Each of a quadcopter's four motors needs a support that also stands on the ground. x runs out from the craft's centre, z up from the ground.
- Root: stands on a floor at z = 22 in a notch 33.6 wide at the top and 32.4 at the floor, under a deck at z = 58. M2.5 screws come from below and above at x = 62, y = ±12, and from above at x = 57.5, y = 0.
- Locating ribs on the floor, 2.5 high, reach y = ±14; one ends at x = 58.5, the next starts at 65.5.
- Motor: axis x = 250, base at z = 52, 27 across, M3 holes in a cross 16 and 19 apart, threads at most 3.5 deep.
- A three-pole plug, 13 x 5.4, lies under the root from x = 64 to 84, top at z = 46; three 1.8 mm leads run out to the motor.
- Loads: 6.7 N of lift; 30 N at the ground, upward, along or across.
- Rotor speeds in flight: 65 to 117 Hz. No resonance there.
- 8,000 a year.

Resonance decides the section. A beam stiff enough to sway above 117 Hz would be heavy, so the sway goes below 65 Hz and the twist above 117. Slim rails, 1.2 to 1.7 wide at the top from x = 121 outward, let it sway; a spine 4 wide at the top and about 15 deep at mid-span, with deep diamond webs, holds the twist. Both margins are small and need a run-up test.

PA6-GF30, injection moulded, gives the stiffness. The mould parts along the top face, and two slides form the pad's rim and the foot.

Two posts stand on the floor between the ribs and reach the deck, so the root is held over its full 36 mm. Screw seats are 3.5 wide and 6 deep for heat-set brass inserts.

The pad is 45 across and 4.2 thick: an M3 x 8 screw with a 0.5 washer enters the motor by 3.4. The foot stands almost under the motor. It tapers from 8 to about 5 wide, and flutes 7.6 across let each screw and driver go straight up.

The model, in CadQuery:

```python
"""Arm."""

import math
import cadquery as cq

MOTOR_R = 250  # centre to a motor axis: a 500 mm diagonal
BELLY_Z, FLOOR_T, DECK_Z, PAD_Z = 20, 2, 58, 52
FLOOR_Z = BELLY_Z + FLOOR_T
DRAFT = 1
RIB_DRAFT = 0.6
SLOPE = math.tan(math.radians(DRAFT))
ROOT_IN, ROOT_OUT, ROOT_T, ROOT_HALF = 53, 75, 3, 16.5
ARM_PLAN = [(70, ROOT_HALF), (91, 14.6), (118, 12.3), (145, 11.5), (172, 12.2), (197, 14.2), (226, 18)]  # x, half width
ARM_TOP = [(95, DECK_Z), (232, PAD_Z)]  # the slope down to the pad
PAD_D, PAD_IN, PAD_BLEND = 45, 228, 105  # PAD_BLEND: where the rails run into the pad's rim, in degrees
PAD_T = 4.2  # flat on top for any 2212 base; the M3 x 8 screws enter the motor by 3.4 of the 3.5 that it allows
PAD_UNDER = PAD_Z - PAD_T
PAD_DRAFT = 0.6  # of the underside, toward both sides
GUSSET = [(66.5, FLOOR_Z), (67.5, 29), (71.5, 37.5), (78, 44), (88, 48), (100, 49.2)]
RAIL_T, RAIL_UNDER = 3, [(160, 46.8), (200, 46.8), (PAD_IN, PAD_UNDER)]  # the rails' lower edge, from the gussets on
RAIL_TOP = [(ROOT_OUT, 3.4), (104, 3.4), (121, 1.8), (PAD_IN, 1.8)]  # x, a rail's width at DECK_Z, of which the windows' straight edges take up to 0.4
SPINE_T, WEB_T, WINDOW_R = 4, 2, 0.8
WEB_Z, ROOT_WALL = 49.4, 2.5  # the webs' lower edge between the gussets, and the wall across the root
BELLY = [(104, 47), (130, 42), (160, 41.5), (200, 41), (PAD_IN - 1.5, 41), (PAD_IN + 0.5, 48.4)]  # x, z: the webs deepen from the rails toward the spine
KEEL = [(ROOT_OUT - 1, 46), (86, 46), (104, 44.4), (125, 40.5), (160, 40), (200, 39.5), (PAD_IN + 4, 38)]  # the spine's lower edge, which runs into the foot
NODE_0, NODE_PITCH, BAYS = 72, 32.5, 5
NODE_GAP, RAIL_GAP = 2, 2.5  # half the gap between two webs, where they meet the spine and a rail
POST_X, POST_Y, POST_D = 62, 12, 9
DECK_BOSS_X, DECK_BOSS_D, DECK_BOSS_H = 57.5, 8, 8
INSERT_D, INSERT_L = 3.5, 5  # M2.5 heat-set inserts: the hole that their maker asks for, 0.5 under their 4.0 knurl
SEAT_DEEP, LEAD_IN, CORE_D = INSERT_L + 1, 0.3, 3  # their seats, and the cored hole beyond
SHAFT_HOLE_D, MOTOR_HOLE_D, MOTOR_TURN = 8, 3.2, 50  # the turn sets all four screws equally far from the foot
MOTOR_HOLES = [(r * math.cos(math.radians(MOTOR_TURN + 90 * k)), r * math.sin(math.radians(MOTOR_TURN + 90 * k))) for k, r in enumerate((8, 9.5, 8, 9.5))]  # 16 x 19 motor pattern, M3
DRIVER_WAY_D = 7.6  # flutes in the foot, up which each motor screw and its washer go straight on a long bit
PAD_SLOTS = [(16, 7, 72, 36), (17.3, 3, 19, 24)]  # radius, width, first angle, sweep; mirrored
FOOT = [(229.5, PAD_UNDER + 1), (231, 28), (230.5, 0), (246.5, 0), (269.5, PAD_UNDER + 1)]
FOOT_WINDOWS = [[(234.5, 4), (244.3, 4), (255.6, 28), (234.8, 20.6)], [(234.8, 23.8), (257.2, 31.8), (267.2, PAD_Z + 1), (233.3, PAD_Z + 1)]]
FOOT_WEB = [(232, 28), (251, 35), (251, PAD_UNDER + 1), (232, PAD_UNDER + 1)]  # stiffens the upper window, between the motor screws
FOOT_W, SOLE_W, SOLE_R, FOOT_WEB_T = 8, 5.2, 3, 2.3


def along(points, x):
    """The height at x of the broken line through points."""
    (x0, z0), (x1, z1) = next((pair for pair in zip(points, points[1:]) if x <= pair[1][0]), points[-2:])
    return z0 + (z1 - z0) * (x - x0) / (x1 - x0)


def drafted(outlines, z0, z1, draft=DRAFT):
    """The outlines at z0, drawn to z1; they narrow on the way, or widen if the draft is negative."""
    inset = abs(z1 - z0) * math.tan(math.radians(draft))
    solids = []
    for wire in outlines.vals():
        end = wire.offset2D(-inset, "intersection")[0]
        solids.append(cq.Solid.makeLoft([wire.translate(cq.Vector(0, 0, z0)), end.translate(cq.Vector(0, 0, z1))]))
    return cq.Workplane(obj=cq.Compound.makeCompound(solids))


def drafted_discs(d, places, z0, z1, draft=DRAFT):
    """Discs of diameter d at z0, drawn to z1; they narrow on the way."""
    height = abs(z1 - z0)
    end_r = d / 2 - height * math.tan(math.radians(draft))
    way = cq.Vector(0, 0, math.copysign(1, z1 - z0))
    cones = [cq.Solid.makeCone(d / 2, end_r, height, cq.Vector(x, y, z0), way) for x, y in places]
    return cq.Workplane(obj=cq.Compound.makeCompound(cones))


def bar(a, b, width):
    a, b = cq.Vector(*a), cq.Vector(*b)
    run = b - a
    return (
        cq.Workplane("XY")
        .box(run.Length, width, 4)
        .rotate((0, 0, 0), (0, 0, 1), math.degrees(math.atan2(run.y, run.x)))
        .translate((a + b) * 0.5)
    )


def across(points, half):
    """The outline of (x, z) points, drawn out to both sides of y = 0."""
    return cq.Workplane("XZ").polyline(points).close().extrude(half, both=True)


def arm_plan(z, inset, start, end=None):
    """The arm's outline at height z. With an end it stops short there; without, it runs round the pad."""
    r = PAD_D / 2 - inset
    rim = (MOTOR_R + r * math.cos(math.radians(PAD_BLEND)), r * math.sin(math.radians(PAD_BLEND)))
    side = [(x, half - inset) for x, half in ARM_PLAN] + [rim]
    if end:
        side[-2:] = [(end, along(side, end))]
    left, right = ([cq.Vector(x, way * y, z) for x, y in [(start, ROOT_HALF - inset), *side]] for way in (1, -1))
    tip = cq.Edge.makeLine(right[-1], left[-1]) if end else cq.Edge.makeThreePointArc(right[-1], cq.Vector(MOTOR_R + r, 0, z), left[-1])
    return cq.Wire.assembleEdges([
        cq.Edge.makeLine(left[0], right[0]),
        cq.Edge.makeLine(right[0], right[1]),
        cq.Edge.makeSpline(right[1:]),
        tip,
        cq.Edge.makeSpline(left[:0:-1]),
        cq.Edge.makeLine(left[1], left[0]),
    ])


def arm_foot():
    def both_ways(wire, half, draft):
        outline = cq.Workplane(obj=wire)
        return drafted(outline, 0, half, draft).union(drafted(outline, 0, -half, draft))

    # drawn lying on its side, then stood up
    outline = cq.Workplane("XY").polyline(FOOT).close().val()
    outline = outline.fillet2D(SOLE_R, [v for v in outline.Vertices() if v.Y < 1])
    foot = both_ways(outline, FOOT_W, DRAFT)
    for corners in FOOT_WINDOWS:
        window = cq.Workplane("XY").polyline(corners).close().val()
        foot = foot.cut(both_ways(window.fillet2D(1, window.Vertices()), FOOT_W, -DRAFT))
    web = cq.Workplane("XY").polyline(FOOT_WEB).close().val()
    foot = foot.union(both_ways(web, FOOT_WEB_T / 2, DRAFT)).rotate((0, 0, 0), (1, 0, 0), 90)
    section = (
        cq.Workplane("YZ")
        .polyline([(-SOLE_W / 2, -1), (SOLE_W / 2, -1), (FOOT_W / 2, PAD_Z), (-FOOT_W / 2, PAD_Z)])
        .close()
        .extrude(MOTOR_R + PAD_D)
    )
    driver_ways = (
        cq.Workplane("XY", origin=(MOTOR_R, 0, -1))
        .pushPoints(MOTOR_HOLES)
        .circle(DRIVER_WAY_D / 2)
        .extrude(PAD_Z + 1)
    )
    return foot.intersect(section).cut(driver_ways)


def rail_inside(x):
    """Half the clear width between the rails."""
    return along(ARM_PLAN, x) - along(RAIL_TOP, x)


def truss_windows():
    """The openings between spine, rail and the diamonds of webs on one side, with round corners."""
    middles = [NODE_0 + (bay + 0.5) * NODE_PITCH for bay in range(BAYS)]
    edge = [(x, rail_inside(x)) for x in sorted((ROOT_OUT, RAIL_TOP[1][0], *middles, PAD_IN - 2))]
    sharp = (
        cq.Workplane("XY")
        .polyline([(ROOT_OUT, SPINE_T / 2), (edge[-1][0], SPINE_T / 2), *edge[::-1]])
        .close()
        .extrude(-1)
    )
    for middle in middles:
        for way in (1, -1):
            sharp = sharp.cut(bar((middle + way * (NODE_PITCH / 2 - NODE_GAP), 0.4), (middle + way * RAIL_GAP, rail_inside(middle) + WEB_T / 2), WEB_T))
    outlines = sharp.faces(">Z").wires().vals()
    return cq.Workplane("XY").newObject([wire.offset2D(-WINDOW_R)[0].offset2D(WINDOW_R)[0] for wire in outlines])


def arm_belly():
    """What the webs are cut from, below the rails."""
    sections = []
    for x, z in BELLY:
        half, keel, top = along(ARM_PLAN, x) - 1.2, SPINE_T / 4, along([GUSSET[-1], *RAIL_UNDER], x) + 1.2
        section = cq.Workplane("YZ", origin=(x, 0, 0)).polyline([(-half, top), (-keel, z), (keel, z), (half, top)]).close()
        sections.append(section.val())
    return cq.Workplane(obj=cq.Solid.makeLoft(sections, True))


def arm_blank():
    """The arm without the holes that open upward."""
    lean = SLOPE * (DECK_Z - FLOOR_Z)
    pad_rise = PAD_D * math.tan(math.radians(PAD_DRAFT))
    wall, plate, end = ROOT_OUT - ROOT_WALL, DECK_Z - ROOT_T, GUSSET[-1][0]
    arm = cq.Workplane(obj=cq.Solid.makeLoft([arm_plan(FLOOR_Z, lean, ROOT_IN + lean), arm_plan(DECK_Z, 0, ROOT_IN)], True))
    between_rails = cq.Workplane(obj=cq.Solid.makeLoft([arm_plan(FLOOR_Z, RAIL_T - lean, 0, PAD_IN + lean), arm_plan(DECK_Z, RAIL_T, 0, PAD_IN)], True))
    arm = arm.cut(between_rails.intersect(across([(1, 0), (1, plate), (wall - 0.2, plate), (wall, WEB_Z), (end, WEB_Z), (end + 1, 0)], PAD_D)))

    # gussets under the rails at the root
    under_rails = (
        cq.Workplane("XZ")
        .spline(GUSSET)
        .polyline([*RAIL_UNDER, (2 * MOTOR_R, PAD_UNDER), (2 * MOTOR_R, 0), (GUSSET[0][0], 0)], includeCurrent=True)
        .close()
        .extrude(PAD_D, both=True)
    )
    under_pad = (
        cq.Workplane("YZ", origin=(PAD_IN + 1, 0, 0))
        .polyline([(-PAD_D, 0), (PAD_D, 0), (PAD_D, PAD_UNDER + pad_rise), (0, PAD_UNDER), (-PAD_D, PAD_UNDER + pad_rise)])
        .close()
        .extrude(2 * PAD_D)
    )
    arm = arm.cut(under_rails).cut(under_pad).union(arm_belly())

    windows = drafted(truss_windows(), DECK_Z, KEEL[-1][1], -DRAFT)
    arm = arm.cut(windows).cut(windows.mirror("XZ"))

    spine = (
        cq.Workplane("XY")
        .polyline([(KEEL[0][0], -SPINE_T / 2), (KEEL[-1][0], -SPINE_T / 2), (KEEL[-1][0], SPINE_T / 2), (KEEL[0][0], SPINE_T / 2)])
        .close()
    )
    spine = drafted(spine, DECK_Z, KEEL[-1][1] - 1)
    arm = arm.union(spine.cut(across([(KEEL[0][0], 0), *KEEL, (KEEL[-1][0], 0)], PAD_D)))

    # posts that stand on the floor of the body
    half, r = (POST_D - 1) / 2, POST_D / 2 - 1
    inner, outer = POST_Y - POST_D / 2, ROOT_HALF - 0.3
    post = (
        cq.Workplane("XY")
        .moveTo(POST_X - half, outer)
        .lineTo(POST_X - half, inner + r)
        .tangentArcPoint((POST_X - half + r, inner), relative=False)
        .lineTo(POST_X + half - r, inner)
        .tangentArcPoint((POST_X + half, inner + r), relative=False)
        .lineTo(POST_X + half, outer)
        .close()
    )
    post = drafted(post, DECK_Z, FLOOR_Z)
    arm = arm.union(post).union(post.mirror("XZ"))

    arm = arm.union(drafted_discs(DECK_BOSS_D, [(DECK_BOSS_X, 0)], DECK_Z, DECK_Z - DECK_BOSS_H))
    arm = arm.cut(across([*ARM_TOP, (2 * MOTOR_R, PAD_Z), (2 * MOTOR_R, 2 * DECK_Z), (ARM_TOP[0][0], 2 * DECK_Z)], PAD_D))
    arm = arm.union(arm_foot())
    return arm.cut(insert_holes(FLOOR_Z, 1, (POST_X, POST_Y), (POST_X, -POST_Y)))


def insert_holes(z, way, *places, depth=(DECK_Z - FLOOR_Z) / 2 - 1):
    """Seats for M2.5 heat-set inserts: 0.5 under the knurl, 1 deeper than the insert, with a lead-in, and cored on to that depth."""
    holes = drafted_discs(INSERT_D, places, z, z + way * SEAT_DEEP, RIB_DRAFT)
    holes = holes.union(drafted_discs(INSERT_D + 2 * LEAD_IN, places, z, z + way * 2 * LEAD_IN, 45))
    if depth > SEAT_DEEP:
        holes = holes.union(drafted_discs(CORE_D, places, z + way * SEAT_DEEP, z + way * depth, RIB_DRAFT))
    return holes


def arc_slot(z, radius, width, first, sweep):
    """The outline at height z of a slot that runs round the motor's axis."""
    def at(r, angle):
        return (r * math.cos(math.radians(angle)), r * math.sin(math.radians(angle)))

    inner, outer = radius - width / 2, radius + width / 2
    middle, last = first + sweep / 2, first + sweep
    return (
        cq.Workplane("XY", origin=(MOTOR_R, 0, z))
        .moveTo(*at(outer, first))
        .threePointArc(at(outer, middle), at(outer, last))
        .tangentArcPoint(at(inner, last), relative=False)
        .threePointArc(at(inner, middle), at(inner, first))
        .tangentArcPoint(at(outer, first), relative=False)
        .close()
        .val()
    )


def pad_openings():
    bottom = PAD_UNDER - 0.5
    narrowing = 2 * SLOPE * (PAD_Z - bottom)
    openings = (
        drafted_discs(SHAFT_HOLE_D, [(0, 0)], PAD_Z, bottom)
        .union(drafted_discs(MOTOR_HOLE_D + 2 * SLOPE * PAD_T, MOTOR_HOLES, PAD_Z, bottom))
        .translate((MOTOR_R, 0, 0))
    )
    for radius, width, first, sweep in PAD_SLOTS:
        for start in (first, -first - sweep):
            top_outline = arc_slot(PAD_Z, radius, width, start, sweep)
            bottom_outline = arc_slot(bottom, radius, width - narrowing, start, sweep)
            openings = openings.union(cq.Workplane(obj=cq.Solid.makeLoft([top_outline, bottom_outline], True)))
    return openings


def make_arm():
    return (
        arm_blank()
        .cut(insert_holes(DECK_Z, -1, (POST_X, POST_Y), (POST_X, -POST_Y)))
        .cut(insert_holes(DECK_Z, -1, (DECK_BOSS_X, 0), depth=SEAT_DEEP))
        .cut(pad_openings())
    )


result = make_arm()
```
